An ultrasonic sensor looks out of each end of our delivery robot. This piece frames its eyes and is what the sensor's screws pull against.

From the centre of the seat: the eyes are 12 mm across, at ±20 mm, and stand 10 mm out from the seat. Two 2.9 x 16 mm tapping screws come from behind at ±7 mm; 9 mm of each is taken up by the sensor's case and a 1 mm plate.

At the front the seat is the floor of a pocket, 68 x 22 mm with 3 mm corners and 8.5 mm deep. At the rear it is a flat plate. One design should suit both. It is low down, where it meets shoes and wet mops. It must not shade the eyes. 200 a year.

Printing in black PA12 powder suits 200 small blocks a year: no mould, tough enough for a shoe, and able to hold tapping screws.

The pocket sets the outline, 67.6 x 21.6 mm with 3 mm corners, 0.2 mm clear all round. Thickness comes from the eyes. At 9.5 mm the block protects them nearly to their tips but leaves them 0.5 mm proud, so the bores cannot shade the sound. It also stands 1 mm out of the front pocket; a 0.6 mm chamfer breaks that edge.

The eye bores are 12.4 mm. The screws reach 7 mm into the block, so their 2.3 mm pilot holes are 8 mm deep and stop 1.5 mm short of the face. Nothing shows outside, and the same piece fits the flat seat at the rear.

CAD program (FreeCAD, mm):

```python
"""Sensor bezel."""

import FreeCAD as App
import Part
from FreeCAD import Vector

PILOT = {2.2: 1.75, 2.9: 2.3, 3.5: 2.8}  # pilot holes for tapping screws
FIT = 0.2
WINDOW_W = 68
WINDOW_H = 22
EYE_PITCH, EYE_D = 40, 12
SONAR_SCREW_X = 7
BEZEL_T = 9.5

width = WINDOW_W - 2 * FIT
height = WINDOW_H - 2 * FIT
bezel = Part.makeBox(width, height, BEZEL_T, Vector(-width / 2, -height / 2, 0))
corners = [e for e in bezel.Edges if abs(e.CenterOfMass.z - BEZEL_T / 2) < 0.01]
bezel = bezel.makeFillet(3, corners)
rim = [e for e in bezel.Edges if e.CenterOfMass.z > BEZEL_T - 0.01]
bezel = bezel.makeChamfer(0.6, rim)

holes = []
for side in (-1, 1):
    eye_pos = Vector(side * EYE_PITCH / 2, 0, -1)
    holes.append(Part.makeCylinder(EYE_D / 2 + FIT, BEZEL_T + 2, eye_pos))
    screw_pos = Vector(side * SONAR_SCREW_X, 0, 0)
    holes.append(Part.makeCylinder(PILOT[2.9] / 2, BEZEL_T - 1.5, screw_pos))

result = bezel.cut(holes)
Part.show(result)
```
